An earthing switch is driven by an upright shaft that stands beside the last pole base, and this bracket holds the shaft's bearing sleeve, Ø44 x 50. The base is a steel channel, 100 wide, 48 deep and 6 thick, lying back up; from its side face the shaft's axis is 70 mm out, and from its top the sleeve reaches 1 mm up, a crank turns 3 mm above, and a Ø47 collar with a set bolt sits 51 to 65 mm below. A rod pulls or pushes the crank with up to 880 N, parallel to the base and 24 mm above its top, in all weathers, on 300 switches a year.

The bracket is a 108 mm length of the same channel as the base, laid the same way up. Back and flanges then meet the base's side at matching heights and are welded there, with no plates to cut or fold. For 300 a year, sawing and one milled hole are the whole job.

The hole is Ø44.25, so the sleeve drops in and can be welded square to the back. The channel ends 38 mm past the axis, which leaves 16 mm of back beyond the hole. Inside, 22 mm on each side of the sleeve gives access for the weld.

The flanges end 48 mm down, 3 mm above the collar, so its set bolt can be reached from the side.

Strength is no concern: 880 × 0.07 = 62 N·m at the base, on a section modulus of 32,000 mm³, bends the channel with about 2 N/mm². Mild steel suits, and it is galvanised with the base.

The model, in build123d:

```python
"""Outrigger, drawn upside down. The origin lies on the earthing drive's axis, level with the base's top; x points away from the base, and z down."""

from build123d import *

POLE_PITCH = 1200
CHANNEL_W, CHANNEL_H, CHANNEL_T = 100, 48, 6  # flanges of even thickness
EARTH_DRIVE_Y, OUTRIGGER_L = 1320, 108
SLEEVE_D = 44
SLEEVE_HOLE = SLEEVE_D + 0.25


def channel(start, end):
    """Channel 100 x 48 along x, its back on z = 0."""
    with BuildPart() as p:
        with BuildSketch(Plane.YZ.offset(start)):
            Rectangle(CHANNEL_W, CHANNEL_H, align=(Align.CENTER, Align.MIN))
            with Locations((0, CHANNEL_T)):
                Rectangle(CHANNEL_W - 2 * CHANNEL_T, CHANNEL_H, align=(Align.CENTER, Align.MIN), mode=Mode.SUBTRACT)
        extrude(amount=end - start)
    return p.part


start = POLE_PITCH + CHANNEL_W / 2 - EARTH_DRIVE_Y
with BuildPart() as p:
    add(channel(start, start + OUTRIGGER_L))
    Hole(SLEEVE_HOLE / 2)

result = p.part
```
